- This piece holds two speed controllers inside the tip of a drone's arm and lets them be drawn out through the tip for repair.
- Distances run inward from the tube's outer end. The tube's bore is 28.6 mm.
- At 0 sits a metal end cap: a plate 1.5 thick outside the tube with an 11 mm hole, and a collar inside the tube, 6 long with a 25 mm bore. The carrier is fixed to it.
- Six motor leads of 2.4 mm leave through the cap's hole and must not chafe on metal.
- At 58, pegs of 3.7 mm come in from above and below, to 12 mm from the axis. They must lock the carrier.
- From 75 inward runs an upright heat strip, 0.8 thick, on the axis. The controllers on its two sides start at 86.
- Up to 100 °C for short bursts; constant vibration.
- Needed: 120 a year, without moulds.

One piece has to line a hole, catch two pegs and grip a strip, so I print it in PA12 powder, standing on its bush so that the ring comes out round.

The bush is 10.6 mm outside and 8.6 inside and runs through the cap's plate, so the leads touch only nylon. Behind it a 24.6 mm disc, 2 thick, sits in the cap's collar and gives the glue its area.

A flat web, 2 mm thick, runs inward from there. Its window, 34 x 16, lets the leads from both sides come together at the central hole.

The ring is centred at 58, 12 long and 28.2 across, which leaves 0.4 of play in the tube. Its two 4.4 mm holes take the pegs. With the pegs out, the whole unit slides free.

The web ends in a fork with a 1.2 mm slot, 10 deep from 75 to 85. That leaves the 0.8 mm strip 0.4 of play, so the slot alone doesn't hold it: the strip is glued in with epoxy that stands 100 °C, and then draws out with the carrier. The fork stops 1 mm short of the controllers.

The part in CadQuery (millimetres):

```python
"""Controller carrier. Draws out of the arm's tip with the end cap; x runs inward. It lines the cap's hole, takes the motor block's pegs
in its ring, and holds the heat spreader in its fork."""

import cadquery as cq

SINTER_PLAY = 0.4
LEAD_IN = 0.5
MOTOR_R = 425
TUBE_D, TUBE_WALL = 30, 0.7
TUBE_FROM, TUBE_TO = 16.5, 456
CROSS_BOLT = (36, 19)
ROOT_SCREW, ROOT_HOLE = CROSS_BOLT[0], 3  # a screw clocks each arm and keeps it in
PEG_H = 3
PEG_HOLE = 4
BLOCK_L = 62
SADDLE_T = 8
BLOCK_PEG = (BLOCK_L - SADDLE_T) / 2
CAP_T = 1.5
CAP_SPIGOT = 6
CAP_HOLE = 11
CAP_BORE = 25
SLEEVE_D = TUBE_D - 2 * TUBE_WALL - SINTER_PLAY
SLEEVE_BORE = 25
CARRIER_WEB, CARRIER_RING, CARRIER_WINDOW, CARRIER_FORK, BUSH_WALL = 2, 12, (36, 16), (10, 4, 14), 1
ESC_FROM = 320
SPREADER_T = 0.8
SPREADER_L = 62
ONWARD = (False, True, True)


def mirrored(half):
    return [*half, *[(x, -y) for x, y in reversed(half)]]


def turned(points):
    return cq.Workplane("XY").polyline(points).close().revolve(360, (0, 0, 0), (1, 0, 0))


TUBE_HOLES = ((ROOT_SCREW - TUBE_FROM, ROOT_HOLE), (MOTOR_R - BLOCK_PEG - TUBE_FROM, PEG_HOLE))
SPREADER_FROM = ESC_FROM - 1

r, bore, peg = SLEEVE_D / 2, SLEEVE_BORE / 2, TUBE_TO - TUBE_FROM - TUBE_HOLES[1][0]
bush, disc = (CAP_HOLE - SINTER_PLAY) / 2, (CAP_BORE - SINTER_PLAY) / 2
near, far = peg - CARRIER_RING / 2, peg + CARRIER_RING / 2
crotch, (deep, thick, high) = TUBE_TO - SPREADER_FROM - SPREADER_L, CARRIER_FORK

web = (
    cq.Workplane("XZ")
    .polyline(mirrored([(1, disc - 0.3), (CAP_SPIGOT + 1, disc - 0.3), (CAP_SPIGOT + 4, r - 0.6), (far, r - 0.6), (crotch - 2, high / 2)]))
    .close()
    .extrude(CARRIER_WEB / 2, both=True)
    .cut(cq.Workplane("XY").box(CARRIER_WINDOW[0], 2 * CARRIER_WEB, CARRIER_WINDOW[1], centered=ONWARD))
)
lining = turned([(-CAP_T, bush - BUSH_WALL), (CARRIER_WEB - LEAD_IN, bush - BUSH_WALL), (CARRIER_WEB, bush), (CARRIER_WEB, disc),
                 (0, disc), (0, bush), (-CAP_T, bush)])
ring = turned([(near, bore), (far, bore), (far, r - LEAD_IN), (far - 1, r), (near, r)])
fork = cq.Workplane("XY", origin=(crotch - 3, 0, 0)).box(deep + 3, thick, high, centered=ONWARD)
slot = cq.Workplane("XY", origin=(crotch, 0, 0)).box(deep, SPREADER_T + SINTER_PLAY, high, centered=ONWARD)
peg_hole = (
    cq.Workplane("XY", origin=(peg, 0, TUBE_D / 2))
    .circle((PEG_HOLE + SINTER_PLAY) / 2)
    .extrude(-(PEG_H + LEAD_IN))
)

result = (
    web.union(lining)
    .union(ring)
    .union(fork)
    .cut(slot)
    .cut(peg_hole)
    .cut(peg_hole.mirror("XY"))
)
```
